Job: hold the shaft seal between a robot's swivel motor and the greased reducer below it.

Levels count down from the motor's mounting face. The iron housing has a 110 mm H7 bore through a 15 mm wall. The motor's spigot fills the top 3 mm of that bore, and the reducer begins at 17 mm. Under the wall, the face round the bore is flat out to 130 mm.

The seal is a standard 38 x 55 x 6 mm lip seal, running on a 38 mm pinion sleeve at up to 4,500 rpm. The housing's shoulder overhangs the motor, so your part can only go in from below. Grease stands under it and may push upward when it warms. Nothing may work loose, as a leak drowns the motor. We build 1,500 robots a year, with one each.

A plain turned ring in C45 does this. It starts at level 4, 1 mm clear of the motor's spigot, and its 110.08 mm outside is pressed into the bore over 11 mm, so it needs no screws and leaves no path for grease.

At the bottom a collar, 116 mm across and 1.2 mm thick, lands on the underside of the wall. It sets the depth when the ring is pressed in from below, and it stops warm grease from pushing the ring up into the motor. It ends at 16.2 mm, 0.8 mm short of the reducer.

The seal is pressed in from above, into a 55 mm seat exactly 6 mm deep. Below that the bore narrows to 46 mm. This leaves a shoulder behind the seal and 4 mm all round the turning sleeve. Seat and outside are turned about one axis, so the lip runs true to the motor.

The model, in build123d:

```python
"""Seal ring. Z is the level below the motor's mounting face, so +Z points down in the robot."""

import math
from collections import namedtuple
from build123d import *

Pad = namedtuple("Pad", "way top floor u0 u1 v0 v1")
Bore = namedtuple("Bore", "way top floor d at cored lead", defaults=((0, 0), 0, 0))
Slot = namedtuple("Slot", "way top floor d start end")  # one end mill wide, from an open end
Pocket = namedtuple("Pocket", "way top floor u0 u1 v0 v1 r")
Shaft = namedtuple("Shaft", "axis start outside inside", defaults=((),))  # steps: (diameter, level at which it ends)
PITCH = {3: 0.5, 4: 0.7, 5: 0.8, 6: 1, 8: 1.25, 10: 1.5, 12: 1.75, 14: 1, 16: 2, 20: 1}


def pitch_of(holes):
    return holes.pitch or PITCH[holes.d]


def polar(r, angle, centre=(0, 0)):
    return centre[0] + r * math.cos(math.radians(angle)), centre[1] + r * math.sin(math.radians(angle))


def oblong(u0, u1, v0, v1, r=0):
    return [(u0, v0, r), (u1, v0, r), (u1, v1, r), (u0, v1, r)]


Drive = namedtuple("Drive", "stator wall inlet seat back face flange pilot hub case_pcd case_m out_pcds out_m pinion spur")
LARGE = Drive(110, 15, 17, 55, 81, 97, 221, 182, 160, 202, 10, (122, 88), 10, 20, 49)  # the swivel's drive
MOTOR_PILOT = 110
MOTOR_SEAL_D = 55
MOTOR_SEAL = (4, 10)
SEAL_RING = Shaft("Z", MOTOR_SEAL[0], [(MOTOR_PILOT + 0.08, LARGE.wall), (MOTOR_PILOT + 6, LARGE.wall + 1.2)], [(MOTOR_SEAL_D, MOTOR_SEAL[1]), (46, LARGE.wall + 1.2)])
ADD = Mode.ADD
CUT = Mode.SUBTRACT


def spot(axis, level, at=(0, 0)):
    u, v = at[:2]
    return Vector({"X": (level, u, v), "Y": (u, level, v), "Z": (u, v, level)}[axis[-1]])


def across(axis, level=0):
    return {"X": Plane.YZ.offset(level), "Y": Plane.XZ.offset(-level), "Z": Plane.XY.offset(level)}[axis[-1]]


def rounded(corners):
    """For each corner of an outline: where its arc starts, the arc's middle, where it ends, and its radius (negative if clockwise)."""
    arcs = []
    for before, here, after in zip(corners[-1:] + corners[:-1], corners, corners[1:] + corners[:1]):
        p, r = Vector(*here[:2]), here[2] if len(here) > 2 else 0
        a, b = (Vector(*before[:2]) - p).normalized(), (Vector(*after[:2]) - p).normalized()
        if not r:
            arcs.append((p, p, p, 0))
            continue
        half = math.acos(a.dot(b)) / 2
        arcs.append((p + a * (r / math.tan(half)), p + (a + b).normalized() * (r / math.sin(half) - r), p + b * (r / math.tan(half)), math.copysign(r, b.cross(a).Z)))
    return arcs


def outline(corners):
    arcs, edges = rounded(list(corners)), []
    for (start, middle, end, r), following in zip(arcs, arcs[1:] + arcs[:1]):
        if r:
            edges.append(Edge.make_three_point_arc(start, middle, end))
        edges.append(Edge.make_line(end, following[0]))
    face = Face(Wire(edges))
    return face if face.normal_at().Z > 0 else -face


def revolved(axis, profile):
    way, side = spot(axis, 1), spot(axis, 0, polar(1, 187))
    return Solid.revolve(Plane((0, 0, 0), side, side.cross(way)) * outline(profile), 360, Axis((0, 0, 0), way))


def turned(axis, profile, spots=((0, 0),), mode=ADD):
    """Revolves a half section of (radius, level) about the axis."""
    with Locations(*(spot(axis, 0, at) for at in spots)):
        add(revolved(axis, profile), mode=mode)


def drill_of(holes):
    """The drill that starts these holes, and how deep its full diameter goes."""
    if holes.kind.startswith("tap"):
        return round(holes.d - pitch_of(holes) + 0.01, 1), holes.depth + (2 * pitch_of(holes) if holes.kind == "tap" else 0)
    return (holes.d - 0.2, holes.depth + 1) if holes.kind == "ream" else (holes.d, holes.depth)


def machined(work):
    tools = []
    for cut in work.values() if isinstance(work, dict) else work:
        into = -float(cut.way[0] + "1")
        if isinstance(cut, (Pad, Pocket)):
            tools.append(Solid.extrude(across(cut.way, cut.floor) * outline(oblong(*cut[3:])), spot(cut.way, cut.top - into - cut.floor)))
            continue
        if isinstance(cut, Slot):
            with BuildSketch(across(cut.way, cut.floor)) as slot:
                SlotCenterPoint((Vector(cut.start) + Vector(cut.end)) / 2, cut.end, cut.d)
            tools.append(Solid.extrude(slot.sketch.face(), spot(cut.way, cut.top - into - cut.floor)))
            continue
        r = cut.d / 2
        if isinstance(cut, Bore):
            depth, spots = abs(cut.floor - cut.top), [cut.at]
            section = [(r + cut.lead, 0), (r, cut.lead)][not cut.lead:] + [(r, depth), (0, depth)]
        else:
            (drill, depth), spots = drill_of(cut), cut.spots
            point = 0 if cut.kind == "sink" else drill / 2 * math.tan(math.radians(20))
            step = [(drill / 2, cut.depth)] * (drill < cut.d) + [(drill / 2, depth)] * (depth > cut.depth)
            section = [(r, -1), (r, cut.depth), *step, (0, depth + point)]
        tool = revolved(cut.way, [(radius, cut.top + into * deep) for radius, deep in [(0, section[0][1])] + section])
        tools += [tool.moved(Location(spot(cut.way, 0, at))) for at in spots]
    add(tools, mode=CUT)


def stepped(start, steps, inside=False):
    """The (radius, level) line of a shaft's outside or bore, with a chamfer on each edge that stands out by 1 mm or more, if its step is at least 2 mm long."""
    line, sign = [], -1 if inside else 1
    for k, (d, end) in enumerate(steps):
        for level, other, way in ((start, k - 1, 1), (end, k + 1, -1)):
            drop = sign * (d - steps[other][0]) / 2 if 0 <= other < len(steps) else 9
            edge = 0.3 if drop >= 1 and end - start >= 2 else 0
            line += [(d / 2 - sign * edge, level), (d / 2, level + way * edge)][::way] if edge else [(d / 2, level)]
        start = end
    return line


def shaft(sizes, at=(0, 0)):
    bore = stepped(sizes.start, sizes.inside, True) if sizes.inside else [(0, sizes.start), (0, sizes.outside[-1][1])]
    turned(sizes.axis, stepped(sizes.start, sizes.outside) + bore[::-1], [at])


sizes = SEAL_RING
work = ()

with BuildPart() as part:
    shaft(sizes)
    if work:
        machined(work)

result = part.part
```
